A drill rig's carriage slides to and fro on two steel rails. This strip steers it sideways on one rail.

- The carriage is 850 mm long and travels 780 mm at up to 220 mm/s.
- The rail's ground edge is 39 mm high. It faces a steel side bar on the carriage, 10.3 mm away.
- Shims of about 2 mm, chosen at assembly, lie between strip and side bar. About 0.3 mm is left as running play.
- The side bar has M8 threads for countersunk screws in its middle and 315 mm either side of it, at half the rail's height.
- Grease comes through the bar at 245 and 360 mm either side of the middle, at the same height.
- The strip steers and carries no rated load.
- It runs in coal dust and water, must spare the rail, and must be replaceable.
- 240 a year.

The strip should wear and the rail should not, so it is phosphor bronze on ground steel. It runs the carriage's full 850 mm, which steers best for a given play.

Of the 10.3 mm gap, 2 go to shims and 0.3 to play, so the strip is 8 mm thick. At 30 mm high it stays 4.5 mm inside the rail's edges and doesn't ride over their corners.

All of it is a flat outline, laser-cut from sheet and then drilled. Three countersinks of 19 mm set the M8 heads about 0.5 mm below the face; that is the wear it can give before a head scores the rail.

Four slots, 60 × 10 mm, are cut right through over the grease holes. Each is a pocket that wipes grease along the rail. The outer ones end 35 mm short of the strip's ends, so that the grease isn't simply pushed out.

The part in build123d (millimetres):

```python
"""Gib."""

from build123d import *

CLEAR = {8: 9, 10: 11, 12: 13.5, 16: 17.5, 20: 22, 24: 26, 30: 33}  # ISO 273 medium holes
CARRIAGE_U = (790, 1640)
NIPPLE_PITCHES = (490, 720)
GIB_W = 30
GIB_T = 8
GIB_PITCH = 315
DOWN = (Align.CENTER, Align.CENTER, Align.MAX)
CUT = Mode.SUBTRACT


def grid_of(dx, dy, nx=2, ny=2):
    return [((i - (nx - 1) / 2) * dx, (j - (ny - 1) / 2) * dy) for i in range(nx) for j in range(ny)]


CARRIAGE_L = CARRIAGE_U[1] - CARRIAGE_U[0]
GIB_HOLES = grid_of(GIB_PITCH, 0, 3, 1)
GREASE_HOLES = [hole for pitch in NIPPLE_PITCHES for hole in grid_of(pitch, 0, 2, 1)]

with BuildPart() as part:
    Box(CARRIAGE_L, GIB_W, GIB_T, align=DOWN)
    with Locations(*GIB_HOLES):
        CounterSinkHole(CLEAR[8] / 2, 19 / 2, counter_sink_angle=90)  # ISO 10642 M8, sunk 0.5 more
    with BuildSketch():
        with Locations(*GREASE_HOLES):
            SlotOverall(60, 10)  # grease pockets
    extrude(amount=-GIB_T, mode=CUT)

result = part.part
```
